This block ties a closed 9 mm toothed belt to the slide that it drives, on both horizontal axes of a laboratory gantry. It stands on a flat seat with two M3 threads, 8 mm apart along the belt and 6 mm from the plane of the belt's smooth back; the belt's middle runs 15.5 mm above the seat, and a grip plate on its toothed side has four M3 threads, 21 mm apart along the belt, at 7 and 24 mm above the seat. On one axis the seat is only 20 mm long along the belt, with the threads about its middle. A fixed surface passes 30 mm above the seat; on the other axis the face of a home sensor stands 1 mm out from that surface and has to sense the block's top, which it does from up to 2 mm. The belt pulls with an estimated 95 N at worst, and 300 are needed a year.

The belt is a closed loop, so it has to be pinched from both sides. This block backs its smooth side; the grip plate holds the teeth.

It is a plain 28 x 12 x 28 mm block, milled from 6061-T6 plate. At 28 mm high it passes 2 mm below the fixed surface and 1 mm below the sensor's face, near enough to be sensed. An M3 cap head is 3 mm high and would touch there, so both mounting screws are sunk 4 mm into the top.

The four cross holes lie above and below the belt, whose edges are at 11 and 20 mm. Each 3.4 mm hole stays 2.3 mm clear of it, so the belt is neither cut nor pierced. They pass 1.5 mm outside the screw heads' recesses.

The belt's pull tilts the block with 95 x 15.5 = 1,473 N mm. On the 20 mm seat the block overhangs by 4 mm at each end and tilts about the seat's edge. If only the farther mounting screw held, 14 mm from that edge, it would carry 105 N, which is little for an M3.

The model, in build123d:

```python
"""Belt clamp."""

from build123d import *

UP, DOWN, FRONT, BACK, RIGHT, LEFT = Rot(0, 0, 0), Rot(180, 0, 0), Rot(90, 0, 0), Rot(-90, 0, 0), Rot(0, 90, 0), Rot(0, -90, 0)
ABOVE, BELOW = (Align.CENTER, Align.CENTER, Align.MIN), (Align.CENTER, Align.CENTER, Align.MAX)
CUT = Mode.SUBTRACT


def row(pitch, count=2, middle=0):
    return [middle + pitch * (k - (count - 1) / 2) for k in range(count)]


def grid(xs, ys, zs, face=UP, frame=UP):
    """A place at each x, y and z (one size or several), looking the way of face."""
    xs, ys, zs = (v if isinstance(v, (list, tuple)) else [v] for v in (xs, ys, zs))
    return [frame * Pos(x, y, z) * face for x in xs for y in ys for z in zs]


HEIGHT = 648
BASE_TOP = 56
FRAME_Z = 597
BASE_SKIN = 8
FRAME_T = 10
CAP_WALL = 3
FRAME_TOP = FRAME_Z + FRAME_T
POST_FACE = 52
SHEET = 1.5
BRACKET_T = 2
DIAGONAL = Rot(0, 0, 45)
DECK_T = 4
PLACE_PITCH = 101
LOCATOR_T = 1.5
LEAF_X = (22.5, 40)
LEAF_T = 0.5
LEAF_WASHER_T = 0.3
STRIPPER_Z = 208
BLOCK_Z = 212
BLOCK_TOP = 234
SEAL_TOP = 240
PISTON_HEAD = 5
ASPIRATE, BLOW_OUT, EJECT = 16, 2, 13
PISTON_Z = SEAL_TOP + EJECT + BLOW_OUT
DRIVE_Z, DRIVE_TOP, NUT_L, PLATE = PISTON_Z + PISTON_HEAD, PISTON_Z + 31, 18, 10
MOTOR_PLATE_Z = DRIVE_TOP + NUT_L + ASPIRATE
BLOCK_Y = (-45, 48)
STRIPPER_COLUMNS = grid(row(118), row(54), 0)
GRIPPER_X = -150
SLIDE_Y, SLIDE_TOP, MAST_X, MAST_Y, MAST_TOP = (48, 56), 390, (-195.3, 84.3), (72, 90), 490.3
SLIDE_SCREW_X = row(118) + row(44)
NECK_X = -39
LEG_X, LEG_Z = (-190.3, -96), 148.7
OVERRUN = 2
LIFT_Y = 38
SHELF_Z = SLIDE_TOP + PLATE + NUT_L + OVERRUN
COVER_WALL = 2.5
COVER_SCREW_Y = 78
JAW_BASE_Z = 234
JAW_X = (-14, 40)
JAW_Z = 219.25
JAW_T = 9.5
JAW_RUNNER_Y = 25
FINGER_T = 2.5
RAILS = {20: (17.5, 60, 6, 9.5, 8.5), 15: (10, 40, 3.5, 6, 4.5), 9: (6.5, 20, 3.5, 6, 3.5)}  # width: height, pitch, hole, counterbore, its depth
RUNNERS = {20: (77.5, 44, 4.6, 30, 36, 32, 5, 6), 15: (58.8, 32, 4, 16, 25, 25, 3, 4), 9: (28.9, 20, 2, 10, 10, 15, 3, 3)}  # length, width, gap, top, pitches, thread, depth
MOTORS = {23: (56.4, 56, 47.14, 38.1), 17: (42.3, 48, 31, 22)}  # NEMA size: side, length, screw pitch, pilot
END_STOP = 10
TIE_ARM = 9
BELT_T = 1.2
CHAIN_R = 28
CHAIN_H = 15
CHAIN_END = 20
X_CENTRES = 672
Y_CENTRES = 390
BEAM_Y = (58, 78)
BEAM_Z = (491, 567)
X_RAIL_Z = 553
X_BELT_Z = 519
FOOT_T = 30
Y_MOTOR_Y = 225
MOTOR_BLOCK_H = 35
SPACER_L = 8
IDLER_L = 13
X_IDLER = Pos(-X_CENTRES / 2, BEAM_Y[0], X_BELT_Z) * FRONT
Y_IDLER = Pos(0, Y_MOTOR_Y - Y_CENTRES, FRAME_Z) * Rot(0, 0, 90) * DOWN
CLAMP_L, CLAMP_T = 28, 12
ARM_L = 110
ARMS = grid(row(716), BEAM_Y[0], 511, FRONT)
ANCHOR_X, Y_CHAIN_Y, CHAIN_SPAN = 278, -88, 2 * CHAIN_R + CHAIN_H + 1
TOWER_X = ANCHOR_X - CHAIN_SPAN
TRAY_X = (-270, 25)
BOARD_T = 1.6
CAP_PILLARS = grid(row(310, 3), row(200), HEIGHT - CAP_WALL)
CAP, BUTTON, SUNK, PAN, THUMB = "ISO4762 M", "ISO7380 M", "ISO10642 M", "ISO7045 M", "thumb screw M"
CLEARANCE, COUNTERBORE = {2: 2.2, 3: 3.4, 4: 4.5, 5: 5.5, 6: 6.6}, {3: 6.5, 4: 8, 5: 10, 6: 11}
SCREWS = {
    "Post screw": (CAP, 6, 25, BASE_SKIN - 1, grid(43.5, row(32), BASE_TOP, DOWN, DIAGONAL)),
    "Frame screw": (CAP, 6, 25, FRAME_T, grid(43.5, row(32), FRAME_Z, UP, DIAGONAL)),
    "Strip screw": (BUTTON, 3, 6, SHEET, grid(POST_FACE - SHEET, row(18), row(200, 3, 275), RIGHT, DIAGONAL)),
    "Fascia screw": (BUTTON, 4, 10, SHEET, grid(row(170, 3), 10.5, FRAME_Z, DOWN)),
    "Cap screw": (SUNK, 3, 8, CAP_WALL, CAP_PILLARS),
    "Deck screw": (BUTTON, 5, 10, DECK_T / 2, grid((-290, 206), (-225, 116), BASE_TOP)),
    "Locator screw": (BUTTON, 4, 6, LOCATOR_T, grid(0, row(PLACE_PITCH), 0)),
    "Leaf screw": (PAN, 2, 2, LEAF_T + LEAF_WASHER_T, grid(row(10, 2, sum(LEAF_X) / 2), 52, LOCATOR_T)),
    "X rail screw": (CAP, 5, 20, 9, grid(row(RAILS[20][1], 12), 0, 0)),
    "Y rail screw": (CAP, 5, 18, 9, grid(row(RAILS[20][1], 5), 0, 0)),
    "Lift rail screw": (CAP, 3, 12, 5.5, grid(row(RAILS[15][1], 5), 0, 0)),
    "Jaw rail screw": (CAP, 3, 10, 3, grid(row(RAILS[9][1], 5), 0, 0)),
    "X runner screw": (CAP, 5, 18, 12.8, grid(*map(row, RUNNERS[20][4:6]), RUNNERS[20][3])),
    "Y runner screw": (CAP, 5, 35, FOOT_T, grid(*map(row, RUNNERS[20][4:6]), RUNNERS[20][3])),
    "Lift runner screw": (CAP, 3, 8, 4.5, grid(*map(row, RUNNERS[15][4:6]), RUNNERS[15][3])),
    "Jaw runner screw": (CAP, 3, 12, JAW_T, grid(*map(row, RUNNERS[9][4:6]), RUNNERS[9][3])),
    "Beam screw": (CAP, 6, 25, 13.5, grid(0, BEAM_Y[1], (544, 558), FRONT)),
    "Motor screw": (CAP, 4, 10, 5, grid(row(MOTORS[23][2]), row(MOTORS[23][2]), 0, DOWN)),
    "Jaw motor screw": (CAP, 3, 10, 6, grid(row(MOTORS[17][2]), row(MOTORS[17][2]), 0)),
    "Motor block screw": (CAP, 5, 12, 4.5, grid(0, row(43), MOTOR_BLOCK_H)),
    "X idler screw": (CAP, 5, 50, SPACER_L + IDLER_L, [X_IDLER]),
    "Y idler screw": (CAP, 5, 40, SPACER_L + IDLER_L, [Y_IDLER]),
    "Clamp screw": (CAP, 3, 30, 24, grid(row(8), CLAMP_T / 2, 0)),
    "Belt screw": (CAP, 3, 20, CLAMP_T + BELT_T, grid(row(21), -BELT_T, (7, 24), BACK)),
    "Trough screw": (BUTTON, 5, 10, BRACKET_T, [p * Pos(0, 0, ARM_L) for p in ARMS]),
    "Chain screw": (BUTTON, 3, 5, 2.5, grid(-CHAIN_END / 2, row(8), 0)),
    "Anchor screw": (BUTTON, 4, 10, BRACKET_T, grid(ANCHOR_X + 14, row(18, 2, Y_CHAIN_Y + 18), FRAME_TOP)),
    "Tower screw": (BUTTON, 4, 10, BRACKET_T, grid(row(12, 2, TOWER_X - 20), sum(BEAM_Y) / 2, BEAM_Z[1])),
    "Tow bracket screw": (BUTTON, 4, 10, BRACKET_T, grid(NECK_X, MAST_Y[0], row(12, 2, X_RAIL_Z), FRONT)),
    "End stop screw": (BUTTON, 5, 16, END_STOP + 1, [UP]),
    "Shelf screw": (CAP, 5, 30, MAST_Y[1] - MAST_Y[0], grid((-177, -153, -60, 40), MAST_Y[0], SHELF_Z + PLATE / 2, BACK)),
    "Nut screw": (CAP, 3, 10, 4, [Rot(0, 0, a) * Pos(10, 0) for a in range(45, 360, 90)]),
    "Nut bracket screw": (CAP, 4, 20, PLATE, grid(row(34), sum(SLIDE_Y) / 2 - LIFT_Y, -PLATE)),
    "Block screw": (CAP, 4, 12, 3.6, grid(SLIDE_SCREW_X, SLIDE_Y[0], (BLOCK_Z + 6, BLOCK_TOP - 6), BACK)),
    "Motor plate screw": (CAP, 4, 12, 3.6, grid(SLIDE_SCREW_X, SLIDE_Y[0], MOTOR_PLATE_Z + PLATE / 2, BACK)),
    "Seal plate screw": (CAP, 3, 8, 2.5, grid(row(30, 4), row(80), BLOCK_TOP)),
    "Piston plate screw": (CAP, 3, 12, 7.5, grid(row(120), row(74), DRIVE_Z) + grid(row(50), row(79), DRIVE_Z)),
    "Stripper screw": (SUNK, 3, 10, BLOCK_Z - STRIPPER_Z, [p * Pos(0, 0, BLOCK_Z) * DOWN for p in STRIPPER_COLUMNS]),
    "Housing screw": (BUTTON, 3, 8, COVER_WALL, grid(row(80), BLOCK_Y[0], MOTOR_PLATE_Z + PLATE / 2, FRONT)),
    "Thumb screw": (THUMB, 3, 8, COVER_WALL, grid(9, BLOCK_Y[0], 226, FRONT)),
    "Jaw base screw": (CAP, 4, 16, 8, grid((-26, 30), SLIDE_Y[0], JAW_BASE_Z + PLATE / 2, BACK)),
    "Finger screw": (SUNK, 3, 8, FINGER_T, grid(row(9), JAW_Z, 0)),
    "Spring screw": (CAP, 3, 16, 9, grid(JAW_X[0], JAW_RUNNER_Y, 0, LEFT)),
    "Shell screw": (SUNK, 3, 8, COVER_WALL + 0.2, grid((-29, 40), COVER_SCREW_Y, LEG_Z, DOWN) + grid(MAST_X[0] - GRIPPER_X, COVER_SCREW_Y, 476, LEFT) + grid(50, COVER_SCREW_Y, MAST_TOP)),
    "Cover screw": (SUNK, 3, 8, COVER_WALL + 0.2, grid(MAST_X[1], COVER_SCREW_Y, (275, 470), RIGHT) + grid(16, COVER_SCREW_Y, MAST_TOP)),
    "Panel screw": (SUNK, 3, 8, COVER_WALL + 0.2, grid(LEG_X[0] - GRIPPER_X, COVER_SCREW_Y, (185, 300), LEFT) + grid(MAST_X[0] - GRIPPER_X, COVER_SCREW_Y, 448, LEFT)),
    "Tray screw": (BUTTON, 4, 10, BRACKET_T, grid((TRAY_X[0] + 8, TRAY_X[1] - 8), (133, 250), FRAME_TOP)),
    "Supply screw": (BUTTON, 3, 4, BRACKET_T, grid(row(117), row(77), 0, DOWN)),
    "Board screw": (BUTTON, 3, 6, BOARD_T, [UP]),
    "Mount screw": (BUTTON, 3, 6, 2, grid(TIE_ARM, 0, 0)),
    "Short mount screw": (BUTTON, 3, 5, 2, grid(TIE_ARM, 0, 0)),
}


def slab(xs, ys, zs, radius=0, mode=Mode.ADD):
    """A block between these sizes, with its upright corners rounded."""
    with BuildSketch(Plane.XY.offset(zs[0])) as plan:
        with Locations((sum(xs) / 2, sum(ys) / 2)):
            Rectangle(xs[1] - xs[0], ys[1] - ys[0])
        if radius:
            fillet(plan.vertices(), radius)
    extrude(plan.sketch, zs[1] - zs[0], mode=mode)


def holes(places, d, z0, z1):
    with Locations([p * Pos(0, 0, z0) for p in places]):
        Cylinder(d / 2, z1 - z0, align=ABOVE, mode=CUT)


def spots(screw, frames=(UP,)):
    return [frame * p for frame in frames for p in SCREWS[screw][4]]


def cleared(screw, frames=(UP,), sink=0):
    standard, d, _, grip, _ = SCREWS[screw]
    holes(spots(screw, frames), CLEARANCE[d], 0, grip)
    if sink:
        holes(spots(screw, frames), COUNTERBORE[d], grip, grip + sink)
    if standard == SUNK:
        with Locations([p * Pos(0, 0, grip) for p in spots(screw, frames)]):
            Cone(0, 1.12 * d, 1.12 * d, align=BELOW, mode=CUT)


with BuildPart() as clamp:
    slab(row(CLAMP_L), (0, CLAMP_T), (0, CLAMP_L))
    cleared("Clamp screw", sink=4)
    cleared("Belt screw")

result = clamp.part
```
